The nose of our unmanned helicopter is covered by a canopy made of two halves. Yours is the left one. The finished canopy slides off forward for every battery change, with the camera still hanging below. Datum: mast axis at ground level, x forward, y left, z up, in mm.

Aluminium posts end at (−46, 100, 487) and (234, 88, 429) with M4 threads, and at (−152, 89, 325) with M2.5. Pads 3 thick will be bonded inside the cover there. Seen from the side, the rear shell's edge runs through (10, 615), (−33, 543) and (−183, 301); a belly pan lies below z 274 to 289.

Control rods turn within 36 mm of the mast axis. The camera's neck, 40 across, stands at x 320 on the centre plane. A front skid clamp needs room at x 190 to 225 up to z 280. A safety plug, 22 x 13, sits at x 228, z 388, and is pulled by hand. Cooling air must get in. Sun and showers; 100 a year.

I form this half from 2.5 mm ABS sheet over a tool that gives the inner face, then trim it on the router. The sheet stretches to about 1.55 times its area, which leaves a wall of about 1.6 mm on average. No moulding tool of this size pays at 100 a year.

Sliding forward decides the openings. The mast hole, 80 mm across, is cut by the cover's rear edge, so it is open aft. The camera's neck gets a 62 mm hole and, behind it, a gate 46 mm wide that runs out through the lower rear edge. The skid clamp has its own notch in the lower edge.

Between the outer posts, 400 mm apart, ABS outgrows aluminium by about 0.8 mm in 30 K. Holes of 5 mm for M4 and 3.4 mm for M2.5 allow 0.45 mm or more each way, and flat formed seats let the screw heads slide.

The plug's opening is 54 x 40 mm, which leaves 13 mm or more round it for two fingers. Air enters through slots 5 to 14 mm wide, in the floors of formed scoops and along the top. The edge keeps about 1 mm from the rear shell.

The model, in CadQuery:

```python
"""Front cover left."""

import math
import cadquery as cq
from cadquery import Vector

TURRET_X = 320
FRAME_Y = 35
FRAME_T = 2
FRAME_OUT = FRAME_Y + FRAME_T
ARMING_AT = (228, 388)
WALL = 1.6
HULL = [
    (-310, 558, (12, 557), (29, 548), (47, 540), (70, 517), (74, 446), (74, 432), (72, 404), (38, 349), 346),
    (-255, 570, (15, 569), (33, 560), (55, 554), (80, 532), (84, 439), (86, 428), (83, 390), (50, 320), 316),
    (-190, 582, (19, 581), (40, 572), (63, 566), (90, 544), (94, 436), (100, 421), (91, 332), (63, 283), 278),
    (-110, 592, (25, 590), (47, 578), (73, 574), (100, 548), (103, 432), (112, 415), (97, 306), (71, 266), 261),
    (0, 598, (42, 595), (57, 577), (78, 573), (105, 546), (108, 426), (118, 407), (100, 290), (75, 256), 251),
    (70, 591, (30, 588), (51, 568), (77, 563), (104, 541), (108, 422), (118, 402), (99, 288), (73, 256), 251),
    (135, 573, (24, 571), (45, 558), (73, 553), (101, 532), (105, 416), (114, 398), (94, 288), (67, 256), 251),
    (220, 547, (22, 545), (41, 540), (65, 533), (90, 511), (97, 407), (106, 391), (82, 294), (57, 260), 255),
    (290, 519, (20, 517), (37, 513), (56, 506), (81, 482), (87, 402), (94, 388), (72, 308), (47, 274), 269),
    (360, 490, (17, 488), (31, 484), (47, 474), (68, 450), (73, 397), (78, 385), (61, 318), (38, 280), 275),
    (430, 459, (14, 457), (24, 452), (35, 441), (50, 418), (54, 390), (56, 380), (45, 326), (28, 291), 286),
    (490, 428, (9, 426), (16, 421), (23, 412), (31, 396), (34, 381), (34, 372), (28, 333), (16, 304), 300),
    (525, 398, (6, 396), (10, 392), (14, 386), (18, 378), (19, 370), (19, 363), (16, 345), (9, 330), 327),
    (546, 371, (2, 370.6), (3.5, 369.6), (5, 368), (6, 366), (6.5, 363), (6.3, 361), (5, 357), (3, 354), 353),
]
HULL_SPAN = (-200, HULL[-1][0])
BLEND = (0.42, 0.42, 0.33, 0.15, 0.1, 0.2, 0.18, 0.33)  # how far each crease is rounded, as a share of the facets beside it
SEAM = [(10, 615), (-33, 543), (-183, 301), (-117, 289), (0, 278), (136, 276), (252, 274), (252, 230)]
SEAM_GAP, HALVES_GAP, SCOOP_BLEND, SEAT_SLOPE = 1.2, 0.2, 5, 22
NOSE_SCOOP = [((344, 455, 7), (305, 420, 7)), ((382, 437, 3), (362, 419, 3)), ((424, 418, -1.5), (421, 415, -1.5))]
CHIN_SCOOP = [((265, 363, 11), (200, 303, 5)), ((350, 361, 7), (325, 322, 2)), ((455, 359, -2), (450, 349, -2))]
SIDE_PANEL = [((-96, 389, 5), (-130, 326, 4)), ((-10, 382, 5), (-20, 304, 3)), ((90, 374, 2.5), (80, 300, 1.5)), ((200, 365, -2), (160, 301, -2))]
VENTS = [((347, 456), (306, 420), 5), ((265, 358), (202, 303), 5.5), ((271, 355), (242, 332), 10)]  # ends and width of each slot
TOP_SLOT, MAST_HOLE, TURRET_HOLE = ((222, -33), (470, -17), 5), 80, 62
TURRET_GATE = ((TURRET_X, 0), (245, 0), 46)  # the canopy slides off forward past the turret's neck
SHELL_HOLE = {2.5: 3.4, 4: 5}  # the shell grows more than the frame, and creeps in these under its screws' flanges
LEG_NOTCH, COVER_NOTCH_Z = (187, 232), 283  # from x to x
STANDOFFS = [(-46, 487, 63, 4), (234, 429, 51, 4), (-152, 325, 52, 2.5)]
DOUBLER_T = 3  # of the pads that are bonded inside the canopy at its screws


def rod(at, along, d, length):
    return cq.Solid.makeCylinder(d / 2, length, Vector(at), Vector(along))


def slot(plane, a, b, width, depth):
    angle = math.degrees(math.atan2(b[1] - a[1], b[0] - a[0]))
    return (
        plane.center((a[0] + b[0]) / 2, (a[1] + b[1]) / 2)
        .slot2D(math.dist(a, b) + width, width, angle)
        .extrude(depth)
        .val()
    )


def window(x0, z0, x1, z1, r):
    """A rounded opening through the right half, seen from the side."""
    return (
        cq.Workplane("XZ")
        .center((x0 + x1) / 2, (z0 + z1) / 2)
        .rect(x1 - x0, z1 - z0)
        .extrude(140)
        .edges("|Y")
        .fillet(r)
        .val()
    )


def between(rows, x):
    """The row at x, on curves through the given rows that never overshoot them."""
    k = max(i for i in range(len(rows) - 1) if rows[i][0] <= x or i == 0)

    def rate(i):
        i = min(max(i, 0), len(rows) - 2)
        return [(b - a) / (rows[i + 1][0] - rows[i][0]) for a, b in zip(rows[i], rows[i + 1])]

    def slope(i):
        return [2 * p * q / (p + q) if p * q > 0 else 0 for p, q in zip(rate(i - 1), rate(i))]

    h = rows[k + 1][0] - rows[k][0]
    t = (x - rows[k][0]) / h
    return [(1 + 2 * t) * (1 - t) ** 2 * a + t * (1 - t) ** 2 * h * p + t * t * (3 - 2 * t) * b + t * t * (t - 1) * h * q
            for a, b, p, q in zip(rows[k], rows[k + 1], slope(k), slope(k + 1))]


def corners(x):
    """The hull's creases at x from ridge to keel, as (half width, height)."""
    r = between([(s[0], 0, s[1], *(v for p in s[2:-1] for v in p), 0, s[-1]) for s in HULL], x)
    return [Vector(w, z) for w, z in zip(r[1::2], r[2::2])]


def poles(x, wall=0):
    """The control points of the hull's section, six a crease; with wall, those of its inside. They run on past the centre plane."""
    c = corners(x)
    if not wall:
        ends = [c[0] + (c[0] - c[1]) * (2 / c[1].x), *((a + b) * 0.5 for a, b in zip(c[1:-2], c[2:-1])), c[-1] + (c[-1] - c[-2]) * (2 / c[-2].x)]
        out = ends[:1]
        for before, crease, after, end, share in zip(c, c[1:], c[2:], ends[1:], BLEND):
            a, b = crease + (before - crease) * share, crease + (after - crease) * share
            out += [(out[-1] + a) * 0.5, a, crease, b, (b + end) * 0.5, end]
        return out
    here, ahead, behind = poles(x), poles(x + 0.5), poles(x - 0.5)
    wide, middle, high = max(p.x for p in c), (c[0].y + c[-1].y) / 2, (c[0].y - c[-1].y) / 2
    steps, share, out = [(b - a).normalized() for a, b in zip(here, here[1:])], min(max((wide - 10) / 12, 0), 1), []
    for k, p in enumerate(here):
        sides = steps[max(k - 1, 0):k + 1]
        along = sum(sides, Vector()).normalized()
        inward = Vector(along.y, -along.x)
        thick = wall * min(math.hypot(1, (ahead[k] - behind[k]).dot(inward)), 1.8)
        offset = p + inward * (thick * (3 - along.dot(sides[0])) / 2)
        shrunk = p - Vector(p.x / wide, (p.y - middle) / high) * thick
        out.append(offset * share + shrunk * (1 - share))
    for end, beside in ((0, 1), (-1, -2)):
        out[end] = out[end] + (out[end] - out[beside]) * ((out[end].x + 2 + wall) / (out[beside].x - out[end].x))
    return out


def crease_curve(p):
    """The cubic spline with the seven control points p and evenly spaced knots."""
    through = [
        p[0],
        p[1] * (1 / 4) + p[2] * (7 / 12) + p[3] * (1 / 6),
        p[2] * (1 / 6) + p[3] * (2 / 3) + p[4] * (1 / 6),
        p[3] * (1 / 6) + p[4] * (7 / 12) + p[5] * (1 / 4),
        p[6],
    ]
    tangents = [(p[1] - p[0]) * 3, (p[6] - p[5]) * 3]
    return cq.Edge.makeSpline(through, tangents=tangents, parameters=[0.0, 1.0, 2.0, 3.0, 4.0], scale=False)


sections = {}


def section(x, wall=0):
    """The right half of the hull's section, one curve a crease."""
    if (x, wall) not in sections:
        points = [Vector(x, -p.x, p.y) for p in poles(x, wall)]
        sections[x, wall] = [crease_curve(points[k:k + 7]) for k in range(0, len(points) - 1, 6)]
    return sections[x, wall]


def half_width(x, z):
    """How far the hull's side stands from the centre plane."""
    widths = []
    for station in (x // 2 * 2, x // 2 * 2 + 2):
        curve = next(edge for edge in section(station) if edge.endPoint().z < z)
        low, high = 0, 4
        for _ in range(16):
            t = (low + high) / 2
            point = curve.positionAt(t, mode="parameter")
            low, high = (t, high) if point.z > z else (low, t)
        widths.append(-point.y)
    return widths[0] + (widths[1] - widths[0]) * (x % 2) / 2


def hull(x0, x1, wall=0):
    """The right half of the hull as a solid; with wall, the room inside it."""
    run = [0]
    for x in range(x0, x1):
        step = min(3 + 0.14 * min(x - x0, x1 - x), 24)  # sections lie close at the ends and where the shape turns
        run.append(run[-1] + math.hypot(1, max((b - a).Length for a, b in zip(corners(x), corners(x + 1)))) / step)
    count = round(run[-1])
    stations = []
    for k in range(count):
        s = run[-1] * k / count
        i = sum(r <= s for r in run) - 1
        stations.append(x0 + i + (s - run[i]) / (run[i + 1] - run[i]))
    wires = []
    for x in stations + [x1]:
        c = section(x + wall * (max(1 - (x - x0) / 30, 0) ** 3 - max(1 - (x1 - x) / 30, 0) ** 3), wall)
        wires.append(cq.Wire.assembleEdges([*c, cq.Edge.makeLine(c[-1].endPoint(), c[0].startPoint())]))
    return cq.Solid.makeLoft(wires)


def recess(lines, wall=0):
    """What a scoop takes out of the hull's side; its walls blend round into floor and hull. With wall, what it takes out of the room inside."""
    middles = [Vector(a[0] + b[0], a[1] + b[1]) * 0.5 for a, b in lines]
    rows = [((m - middles[0]).Length, *(v for x, z, depth in line for v in (x, z, half_width(x, z) - depth, max(depth, 0)))) for m, line in zip(middles, lines)]

    def edges(s):
        """Place, half width of the floor, and length of the wall along the cross line, of the upper and the lower edge."""
        here, ahead = between(rows, s), between(rows, s + 1)
        way = Vector(here[5] - here[1], here[6] - here[2]).normalized()
        return [(Vector(*here[k:k + 2]), here[k + 2], (SCOOP_BLEND + here[k + 3]) / way.cross((Vector(*ahead[k:k + 2]) - Vector(*here[k:k + 2])).normalized()).Length) for k in (1, 5)]

    def sunk(inside, width):
        return math.sin(math.pi / 2 * min(max(inside / width + 0.75, 0), 1)) ** 2

    back, grid = sum(edge[2] for edge in edges(0)) / 2, []
    for i in range(33):
        s = (rows[-1][0] + 0.75 * back) * (0.15 + 0.85 * i / 32) * i / 32 - 0.75 * back
        (a, floor_a, wall_a), (b, floor_b, wall_b) = edges(s)
        width, row = (b - a).Length, []
        for j in range(45):
            t = (width + 0.75 * (wall_a + wall_b)) * j / 44 - 0.75 * wall_a
            p, share = a + (b - a) * (t / width), sunk(s, back) * sunk(t, wall_a) * sunk(width - t, wall_b)
            row.append(Vector(p.x, -(floor_a + (floor_b - floor_a) * t / width) * share - (half_width(p.x, p.y) + 0.35) * (1 - share), p.y))
        grid.append(row)
    if wall:
        normals = [[(grid[min(i + 1, 32)][j] - grid[max(i - 1, 0)][j]).cross(grid[i][min(j + 1, 44)] - grid[i][max(j - 1, 0)]).normalized() for j in range(45)] for i in range(33)]
        grid = [[p + n * math.copysign(wall, n.y) for p, n in zip(*pair)] for pair in zip(grid, normals)]
    return cq.Solid.extrudeLinear(cq.Face.makeSplineApprox(grid, 0.02), Vector(0, -30, 0))


def seat(x, z, half, d, wall=0):
    """A flat, formed seat for a screw's head."""
    floor = d / 2 + wall * math.tan(math.radians(SEAT_SLOPE / 2))
    return cq.Solid.makeCone(floor, floor + 12 / math.tan(math.radians(SEAT_SLOPE)), 12, Vector(x, wall - half, z), Vector(0, -1, 0))


def shell_screws():
    """x, z, half width of the seat, and thread of each screw in the side of the shell."""
    return [(x, z, FRAME_OUT + length + WALL + DOUBLER_T, d) for x, z, length, d in STANDOFFS]


def shell_form(wall):
    """The body that a half shell is formed to, with its scoops and seats; with wall, the forming tool."""
    scoops = [recess(lines, wall) for lines in (NOSE_SCOOP, CHIN_SCOOP, SIDE_PANEL)]
    seats = [seat(x, z, half, 2 * d + 2.5, wall) for x, z, half, d in shell_screws()]
    return hull(*HULL_SPAN, wall).cut(*scoops, *seats)


def shell_outline():
    """Where a half shell is trimmed, seen from the side."""
    shift = [(SEAM_GAP, 0), (SEAM_GAP, 0), (2 * SEAM_GAP, SEAM_GAP), *[(0, SEAM_GAP)] * 3, (SEAM_GAP, SEAM_GAP), (SEAM_GAP, 0)]
    edge = [(x + dx, z + dz) for (x, z), (dx, dz) in zip(SEAM, shift)]
    y = -HALVES_GAP / 2

    def corner(x, z):
        return cq.selectors.NearestToPointSelector((x, y - 70, z))

    return (
        cq.Workplane("XZ", origin=(0, y, 0))
        .polyline([(570, SEAM[-1][1]), (570, SEAM[0][1]), *edge])
        .close()
        .extrude(140)
        .edges(corner(*edge[2]))
        .fillet(5.5 - SEAM_GAP)
        .edges(corner(*edge[-2]))
        .fillet(5.5)
    )


def arming_opening():
    """Room for two fingers round the arming plug, seen from the side"""
    x, z = ARMING_AT
    return window(x - 27, z - 20, x + 27, z + 20, 6)


def cover_notch():
    """Room for the front skid clamp in the cover's lower edge."""
    x0, x1 = LEG_NOTCH
    return window(x0 + 2, 260, x1 - 6, COVER_NOTCH_Z, 5.5)


def half_shell():
    shell = cq.Workplane(obj=shell_form(0)).intersect(shell_outline())
    openings = [slot(cq.Workplane("XZ"), *vent, 140) for vent in VENTS]
    openings += [rod((0, 0, 570), (0, 0, 1), MAST_HOLE, 40)]
    openings += [rod((x, 3 - half, z), (0, -1, 0), SHELL_HOLE[d], 6) for x, z, half, d in shell_screws()]
    openings += [slot(cq.Workplane("XY", origin=(0, 0, 405)), *TOP_SLOT, 155)]
    openings += [rod((TURRET_X, 0, 255), (0, 0, 1), TURRET_HOLE, 35)]
    openings += [cover_notch(), slot(cq.Workplane("XY", origin=(0, 0, 255)), *TURRET_GATE, 35)]
    return shell.val().cut(*openings).cut(shell_form(WALL))


cover = cq.Workplane(obj=half_shell()).cut(cq.Workplane(obj=arming_opening()))

result = cover.mirror("XZ")
```
